Each gripper has two swinging fingers, and one shape must serve for both, turned half round; that makes 40,000 a year. Datum: the pivot axis y, with z along the finger and the gripper's middle at x -15. The finger turns on a 3.97 mm pin in a slot 10.3 mm wide, from 6° inward to 15° outward. A roller, 5.96 mm across and 3 long, drives it from a point 15.0 to 15.6 mm from the pivot. The roller sits in one half of a slot in a 12 mm rod, so anything reaching it must stay between y 0 and 3.1; the slot's floor is 7.4 mm below the roller's centre. Customers bolt tooling on with two M4 along x, 9 mm apart. At 7 bar the roller presses with 114 N, and the tool answers with 59 N at z 30. Greased, dry, 180 cycles a minute.

An arm, a fork and a finger at this volume suit metal injection moulding. A carburising steel like 16MnCr5 takes a hard skin over a tough core; the pivot bore and the fork are then ground.

The finger is 10 x 8 mm and reaches z 28.7. Pockets in both flanks leave a 3 mm web, which keeps the sections even for moulding, with 7.8 mm bosses round the two M4 threads.

The arm is 2.9 mm thick, from y 0.1 to 3.0, so two of them pass in the rod's slot with 0.2 mm between. Its fork is ground to 6 mm, a clearance of 0.04 on the roller, with a 0.25 mm relief behind the flats where the wheel runs out.

The prongs are the weakest place. Near the root, 114 N at 3.25 mm on a section 2.9 x 2.52 mm gives 120 MPa. A 2 mm radius there eases the corner.

The part in FreeCAD (millimetres):

```python
"""Jaw. The blank with its two M4 threads tapped, and its pivot bore and fork ground."""

import math

import FreeCAD as App
import Part
from FreeCAD import Vector

M4 = (4, 0.7)
edge_break = 0.3
pivot_d = 4
jaw_width, jaw_thickness, jaw_length, jaw_radius, tip_radius = 10, 8, 28.7, 0.4, 0.5
jaw_hole_tip, jaw_hole_pitch, jaw_sink = 5.2, 9, 4.8
pocket_width, pocket_rim, pocket_radius, boss_d = 4.5, 1.8, 0.4, 7.8
ejector_d, ejector_depth = 2.2, 0.2  # seats of the mould's ejectors, on the bosses of one flank
pocket_start, web = 4, 3
arm_offset, arm_thickness, arm_half, arm_length, arm_chamfer, gusset = 0.1, 2.9, 5.5, 17.5, 1.2, 3.3
arm_knee, fork_width, fork_lead, fork_flat = 10, 6, 0.4, 14.2
fork_root, fork_relief, fork_radius = 11.3, 0.25, 2  # run-out for the grinding wheel
jaw_draft, grind_stock = 0.5, 0.1
jaw_holes = [jaw_length - jaw_hole_tip - k * jaw_hole_pitch for k in range(2)]


def tap_drill(thread):
    return thread[0] - thread[1]


def cylinder_x(diameter, length, z):
    """A cylinder along X, centred on the finger at height z."""
    return Part.makeCylinder(diameter / 2, length, Vector(-length / 2, 0, z), Vector(1, 0, 0))


def cylinder_y(diameter, length):
    """A cylinder along Y, centred on the pivot."""
    return Part.makeCylinder(diameter / 2, length, Vector(0, -length / 2, 0), Vector(0, 1, 0))


def countersink(mouth, outward, radius):
    """A 90 degree cone with the given radius at the hole's mouth, standing 1 mm out of the piece."""
    return Part.makeCone(radius + 1, 0, radius + 1, mouth + outward, outward * -1)


def jaw_pocket(side):
    """The room that one half of the mould takes out of a flank, round the two thread bosses."""
    top = jaw_length - pocket_rim
    depth = jaw_width / 2
    sections = []
    for y, spread in ((web / 2, 0), (web / 2 + depth, depth * math.tan(math.radians(jaw_draft)))):
        x, low, high = pocket_width / 2 + spread, pocket_start - spread, top + spread
        corners = [(-x, low), (x, low), (x, high), (-x, high), (-x, low)]
        sections.append(Part.makePolygon([Vector(u, side * y, v) for u, v in corners]))
    pocket = Part.makeLoft(sections, True, True)
    for z in jaw_holes:
        pocket = pocket.cut(cylinder_x(boss_d, jaw_thickness, z))
    pocket = pocket.removeSplitter()
    mouth = web / 2 + depth
    inner = [e for e in pocket.Edges if abs(e.CenterOfMass.y) < mouth - 0.01]
    return pocket.makeFillet(pocket_radius, inner)


def finger_outline(y, inset):
    """The finger's outline at the given y, its sides moved inward by inset."""
    half, top, tip = jaw_thickness / 2 - inset, jaw_length - inset, tip_radius - inset
    bend = tip * (1 - math.sqrt(0.5))
    right, right_tip = Vector(half, y, 0), Vector(half, y, top - tip)
    left, left_tip = Vector(-half, y, 0), Vector(-half, y, top - tip)
    top_right, top_left = Vector(half - tip, y, top), Vector(tip - half, y, top)
    curves = [
        Part.LineSegment(right, right_tip),
        Part.Arc(right_tip, Vector(half - bend, y, top - bend), top_right),
        Part.LineSegment(top_right, top_left),
        Part.Arc(top_left, Vector(bend - half, y, top - bend), left_tip),
        Part.LineSegment(left_tip, left),
        Part.Arc(left, Vector(0, y, -half), right),
    ]
    return Part.Wire([c.toShape() for c in curves])


def arm_outline(y, inset):
    """The forked arm's outline at the given y, its sides moved inward by inset."""
    half, fork, relief = jaw_thickness / 2, fork_width / 2 - grind_stock, fork_width / 2 + fork_relief
    prong = [
        (-fork_root, relief), (relief - fork - fork_flat, relief), (-fork_flat, fork), (fork_lead - arm_length, fork),
        (-arm_length, fork + fork_lead), (-arm_length, arm_half - arm_chamfer), (arm_chamfer - arm_length, arm_half),
    ]
    points = [
        (0, arm_half + gusset + half), (-half - gusset, arm_half), *reversed(prong), *[(u, -v) for u, v in prong],
        (-arm_knee, -arm_half), (0, arm_offset - half),
    ]
    points = [Vector(u, y, v) for u, v in points]
    corners = []
    for before, point, after in zip(points[-1:] + points[:-1], points, points[1:] + points[:1]):
        arriving, leaving = (point - before).normalize(), (after - point).normalize()
        n1, n2 = Vector(-arriving.z, 0, arriving.x), Vector(-leaving.z, 0, leaving.x)
        corner = point + (n1 + n2) * (inset / (1 + n1.dot(n2)))
        if abs(point.x + fork_root) < 0.01:
            # the square corners at the fork's root are rounded
            radius = fork_radius + inset
            start, end = corner - arriving * radius, corner + leaving * radius
            centre = start + leaving * radius
            corners.append([start, centre + (corner - centre).normalize() * radius, end])
        else:
            corners.append([corner])
    edges = []
    for previous, corner in zip(corners[-1:] + corners[:-1], corners):
        edges.append(Part.LineSegment(previous[-1], corner[0]).toShape())
        if len(corner) == 3:
            edges.append(Part.Arc(*corner).toShape())
    return Part.Wire(edges)


def drafted(outline, depth):
    """The solid from the parting to depth along Y, narrowing by the draft."""
    inset = abs(depth) * math.tan(math.radians(jaw_draft))
    return Part.makeLoft([outline(arm_offset, 0), outline(arm_offset + depth, inset)], True, True)


def jaw_blank():
    """The jaw as moulded: pivot on Y, finger along +Z, forked arm toward -X. The mould parts at the arm's inner face."""
    blank = drafted(finger_outline, -jaw_width / 2 - arm_offset)
    blank = blank.fuse(drafted(finger_outline, jaw_width / 2 - arm_offset)).removeSplitter()
    flanks = [e for e in blank.Edges if abs(abs(e.CenterOfMass.y) - jaw_width / 2) < 0.01]
    blank = blank.makeFillet(jaw_radius, flanks)

    blank = blank.fuse(drafted(arm_outline, arm_thickness)).removeSplitter()
    # the straight edge where the arm's outer face meets the finger; the fillet runs on round the pivot
    root = [
        e for e in blank.Edges
        if abs(e.CenterOfMass.y - arm_offset - arm_thickness) < 0.01
        and abs(e.CenterOfMass.x + jaw_thickness / 2) < 0.1
    ]
    blank = blank.makeFillet(jaw_radius, root)

    for side in (-1, 1):
        blank = blank.cut(jaw_pocket(side))
    for z in jaw_holes:
        seat = Vector(0, ejector_depth - boss_d / 2, z)
        blank = blank.cut(Part.makeCylinder(ejector_d / 2, 2 * ejector_depth, seat, Vector(0, -1, 0)))
    blank = blank.cut(cylinder_y(pivot_d - 2 * grind_stock, jaw_width))
    for j in (-1, 1):
        blank = blank.cut(countersink(Vector(0, j * jaw_width / 2, 0), Vector(0, j, 0), pivot_d / 2 + edge_break))
    for z in jaw_holes:
        blank = blank.cut(cylinder_x(tap_drill(M4), jaw_thickness + 1, z))
    return blank.removeSplitter()


jaw = jaw_blank()
for z in jaw_holes:
    jaw = jaw.cut(cylinder_x(M4[0], jaw_thickness + 1, z))
    for i in (-1, 1):
        jaw = jaw.cut(countersink(Vector(i * jaw_thickness / 2, 0, z), Vector(i, 0, 0), jaw_sink / 2))
jaw = jaw.cut(cylinder_y(pivot_d, jaw_width))
fork_length = 2 * (arm_length - fork_flat + fork_relief)
fork_corner = Vector(-arm_length - fork_length / 2, -jaw_width / 2, -fork_width / 2)
jaw = jaw.cut(Part.makeBox(fork_length, jaw_width, fork_width, fork_corner))

result = jaw.removeSplitter()
Part.show(result)
```
